On the side toward the wearer's own arm, a powered upper arm needs a smooth cover over its coupling plate and air cylinders, and it must also hold the outer shell. With the shoulder axis at the inner face of the 6 mm coupling plate as datum (x forward, y up, z outward), the plate has M4 threads at (14, −92) and (−14, −168); the outer shell, 128 mm wide with 3 mm walls, begins at z = 2.5 and is screwed from front and rear at y = −98 and −168, z = 8.4. Moving bolts with 17 mm washers come as near as (−22, −44) and (23, −220), the wearer's arm leaves 14 mm inward of the plate, and 20 a year are made for indoor use.

This is a shallow tray that has to fit a tight space and accept screws from three directions. Printing in PA12 does that in one piece. The walls are 3 mm to match the shell, and its face toward the wearer lies 10.6 mm inward of the plate.

Two 14 mm posts stand on the plate. The screw heads sink into them, out of the wearer's way, and bear on 6.6 mm of nylon. A 12 mm screw then has 5.4 mm of thread in the 6 mm plate and doesn't come out behind.

The shell's screws lie beyond the tray's edge. Four tabs, 9.2 mm thick, therefore reach up inside the shell and hold M4 inserts against its walls.

Top and bottom are open and cut at a slant. At the rear the top edge is at y = −56, which clears the upper washer by 3.6 mm.

The model, in FreeCAD:

```python
"""Inner housing: x forward, y up from the shoulder axis, z outward. The coupling plate's inner face, the brief's datum, lies at z = 175.6."""

import FreeCAD as App
import Part
from FreeCAD import Vector

WALL = 3
INSERT_LENGTH = {2: 3, 3: 6, 4: 6, 5: 8, 6: 10}
CLEARANCE = {3: 3.4, 4: 4.5, 5: 5.5, 6: 6.6}
UPPER_ARM = 260
BAR = 10
HINGE_GAP = 1.6
BAR_OUT = 170
PLATE_OUT = BAR_OUT + BAR + HINGE_GAP
STRIP_X = -14
SPLICE_T = 6
HOUSING_MOUNTS, MOUNT_SEAT = [(-STRIP_X, -92), (STRIP_X, -168)], 6.6
HOUSING_HALF, HOUSING_IN, HOUSING_SEAM, HOUSING_OUT, HOUSING_BEVEL = 64, 165, 178, 259, 8
HOUSING_TOP, HOUSING_FRONT, HOUSING_REAR, HOUSING_SCREWS, HOUSING_SCREW_OUT = -82, -184, -206, (-98, -168), 184
X, Z = Vector(1, 0, 0), Vector(0, 0, 1)


def post(d, at, way, length):
    return Part.makeCylinder(d / 2, length, Vector(*at), way)


def insert_hole(size, at, way):
    """For a heat-set insert; way points out of the face."""
    return post(size + 1, at, way * -1, INSERT_LENGTH[size] + 2)


def block(xs, ys, zs):
    """A box between its limits."""
    size = [abs(b - a) for a, b in (xs, ys, zs)]
    return Part.makeBox(*size, Vector(min(xs), min(ys), min(zs)))


def prism(points, way):
    """The outline through the points, extruded along way."""
    return Part.Face(Part.makePolygon(points + points[:1])).extrude(way)


def octagon(width, height, bevel, at=(0, 0)):
    w, h = width / 2, height / 2
    half = [(w, bevel - h), (w, h - bevel), (w - bevel, h), (bevel - w, h)]
    return [(at[0] + s * x, at[1] + s * y) for s in (1, -1) for x, y in half]


def housing_wall(*side):
    """The housing's eight-sided tube up to the seam, within an outline of its side in (forward, up)."""
    middle, width = (HOUSING_IN + HOUSING_OUT) / 2, HOUSING_OUT - HOUSING_IN
    outer = octagon(2 * HOUSING_HALF, width, HOUSING_BEVEL, (0, middle))
    inner = octagon(2 * (HOUSING_HALF - WALL), width - 2 * WALL, HOUSING_BEVEL - 1.8, (0, middle))
    outer, inner = [prism([Vector(x, 20, z) for x, z in outline], Vector(0, -UPPER_ARM - 20, 0)) for outline in (outer, inner)]
    within = prism([Vector(x, y, HOUSING_IN) for x, y in side], Z * (HOUSING_SEAM - 0.15 - HOUSING_IN))
    return outer.cut(inner).common(within)


def make_inner_housing():
    h, lip = HOUSING_HALF + 1, HOUSING_HALF - WALL - 0.2
    shell = housing_wall((h, HOUSING_FRONT), (h, HOUSING_TOP), (50, HOUSING_TOP), (5, -56), (-40, -56), (-h, -70), (-h, HOUSING_REAR), (15, HOUSING_REAR - 2), (52, HOUSING_FRONT - 8))
    solids, holes = [], []
    for s in (-1, 1):
        for y in HOUSING_SCREWS:
            solids.append(block((s * (lip - 9), s * (lip + 0.2)), (y - 6, y + 6), (HOUSING_IN + 7, HOUSING_SCREW_OUT + 5)))
            solids.append(block((s * (lip - 9), s * (lip - 4)), (y - 6, y + 6), (HOUSING_IN + 2, HOUSING_IN + 7)))
            holes.append(insert_hole(4, (s * (lip + 0.2), y, HOUSING_SCREW_OUT), X * s))
    for x, y in HOUSING_MOUNTS:
        solids.append(post(14, (x, y, HOUSING_IN + 1), Z, PLATE_OUT - SPLICE_T - HOUSING_IN - 1))
        holes.append(post(CLEARANCE[4], (x, y, HOUSING_IN), Z, 12))
        holes.append(post(8.5, (x, y, HOUSING_IN), Z, PLATE_OUT - SPLICE_T - HOUSING_IN - MOUNT_SEAT))
    for solid in solids:
        shell = shell.fuse(solid)
    shell = shell.removeSplitter()
    for hole in holes:
        shell = shell.cut(hole)
    return shell.removeSplitter()


result = make_inner_housing()
Part.show(result)
```
